A switch unit may go on or off its busway only at OFF. This lever passes through the unit's back and blocks it at ON. Positions are in mm from the lever's 6 mm pivot pin.

- The back's outer face is 21.2 behind. The lever's opening there runs from 26 below to 11 above.
- With the unit home, the busway's lower flange touches that face. It is 3.2 thick, its lower edge 12 above the pivot, with 50 free behind.
- The unit's longest jaw reaches 59.5 behind its back; live bars begin 40 behind the flange's front. Offered up at ON, no jaw may reach a bar.
- A 10 mm round head drives the lever. It circles at 22 mm radius about a shaft 29 forward and 68 up, from 18° below straight back (OFF) to 62° below straight forward (ON).
- Sideways there are 3.25 mm.
- With the lever blocked, a hand may put 150 x 101 = 15.2 N m on the shaft.
- 6,000 a year.

One flat lever does both jobs: a fork at one end follows the round head, and a hook at the other stands behind the flange. Only 3.25 mm is free sideways, so it is 3 mm cold-rolled strip, 51CrV4, blanked and pierced soft in a compound die, then hardened, tempered and coated with zinc flake.

**Hook.** At ON it laps the flange by 13 mm and stands 1.2 mm behind it, so a straight pull is blocked. It reaches 32 mm behind the back. Offered up level at ON it butts on the flange, and the longest jaw stops at 59.5 − 32 = 27.5 mm, 12.5 mm short of the bars. With the top tilted in, the upper jaws come nearer, so that is to be tested. At OFF the lever has swung 31.5° and the hook lies more than 5 mm below the flange's edge.

**Fork.** The head moves between 51.9 and 62.5 mm from the pivot, so the prongs reach 65 mm. The slot between them is 10.3 mm wide.

**Strength.** Blocked with the head nearest the pivot, the lever takes 15,150 / 22 = 689 N in the fork. Beside the pivot's boss the 16 mm arm sees 689 x 45.9 / (3 x 16² / 6) = 247 MPa, which S355 stands. Blocked nearer either end of its travel it takes more. Close to ON the head's push passes only 8.6 mm from the shaft's axis: 15,150 / 8.6 = 1,762 N, and 1,762 x 56.5 / 128 = 778 MPa, over twice the 355 MPa at which S355 yields, so a lever of S355 would bend. This one is therefore of 51CrV4, hardened and tempered to a yield of at least 1,200 MPa. Its coat is zinc flake, since electroplating can embrittle steel this hard. Hardening can warp the lever, so it is tempered clamped between flat plates, to lie flat within 0.15 mm. With strip at most 3.05 mm thick and 0.02 mm of coating it takes 3.05 + 0.15 + 0.02 = 3.22 of the 3.25 mm. The hardened lever is still to be tested, blocked near both ends.

The part in CadQuery (millimetres):

```python
"""Busway hook. Drawn at ON: it stands behind the busway's lower flange, or butts on it, so that the unit goes neither off nor on."""

from math import atan2, cos, degrees, radians, sin
import cadquery as cq

DEPTH = 118
T = 1.2
BACK = DEPTH - T
FLANGE_T = 3.2
FLANGE_Z = 295
AXIS_Y, AXIS_Z = BACK - 49, 351
HANDLE_A = -42
HANDLE_SWING = 100
PLATE_T = 3  # 51CrV4, hardened and tempered to a yield of at least 1,200 MPa, flat within 0.15; zinc flake
PIN = 6
PLAY = 0.15
PIN_HEAD = (10, 2.5)
KICKER_R = 22
KICKER_A = HANDLE_A - 120
BUS_PIVOT = cq.Vector(-29, -68)
BUS_FORK = (65, 25)
BUS_LAP, BUS_PLAY, BUS_REACH = 13, 1.2, 32  # at ON: over the flange's edge, behind the flange, and behind the box


def polar(r, angle):
    return cq.Vector(r * cos(radians(angle)), r * sin(radians(angle)))


def bearing(a, b):
    return degrees(atan2((b - a).y, (b - a).x))


KICKER_PIN_ON = polar(KICKER_R, KICKER_A + HANDLE_SWING)


def both_sides(points):
    return [(-x, y) for x, y in reversed(points)] + list(points)


back, edge = AXIS_Y - DEPTH - BUS_PIVOT.x, FLANGE_Z - AXIS_Z - BUS_PIVOT.y
face, nose, top = back - FLANGE_T - BUS_PLAY, back - BUS_REACH, edge + BUS_LAP
(length, width), nearest = BUS_FORK, BUS_PIVOT.Length - KICKER_R - 0.5
gap = PIN_HEAD[0] + 2 * PLAY

# the fork's own frame, with y from the pivot towards the round head at ON
fork_plane = cq.Plane(
    origin=(0, 0, 0),
    xDir=polar(1, bearing(BUS_PIVOT, KICKER_PIN_ON) - 90),
    normal=(0, 0, 1),
)
fork = (
    cq.Workplane(fork_plane)
    .polyline(both_sides([(8, 0), (8, nearest - 20), (width / 2, nearest - 8), (width / 2, nearest), (width / 2 - 4.5, length)]))
    .close()
    .extrude(PLATE_T)
)
slot = (
    cq.Workplane(fork_plane)
    .center(0, (nearest + length + width) / 2)
    .slot2D(length + width - nearest + gap, gap, 90)
    .extrude(PLATE_T)
)

# the slot's sides run smoothly into its round end, so these two edges stay as they are
slot_end = [fork_plane.toWorldCoords((x, nearest, PLATE_T / 2)).toTuple() for x in (-gap / 2, gap / 2)]
kinks = (
    cq.selectors.StringSyntaxSelector("|Z")
    - cq.selectors.NearestToPointSelector(slot_end[0])
    - cq.selectors.NearestToPointSelector(slot_end[1])
)

hook = (
    cq.Workplane("XY")
    .polyline([(0, 8), (face, 8), (face, top - 4), (face - 3, top), (nose, top), (nose, edge - 2), (face - 5, -8), (0, -8)])
    .close()
    .extrude(PLATE_T)
    .union(cq.Workplane("XY").circle(10).extrude(PLATE_T))
    .union(fork)
    .cut(slot)
    .edges(kinks)
    .fillet(1.2)
    .cut(cq.Workplane("XY").circle(PIN / 2).extrude(PLATE_T))
)

result = hook
```
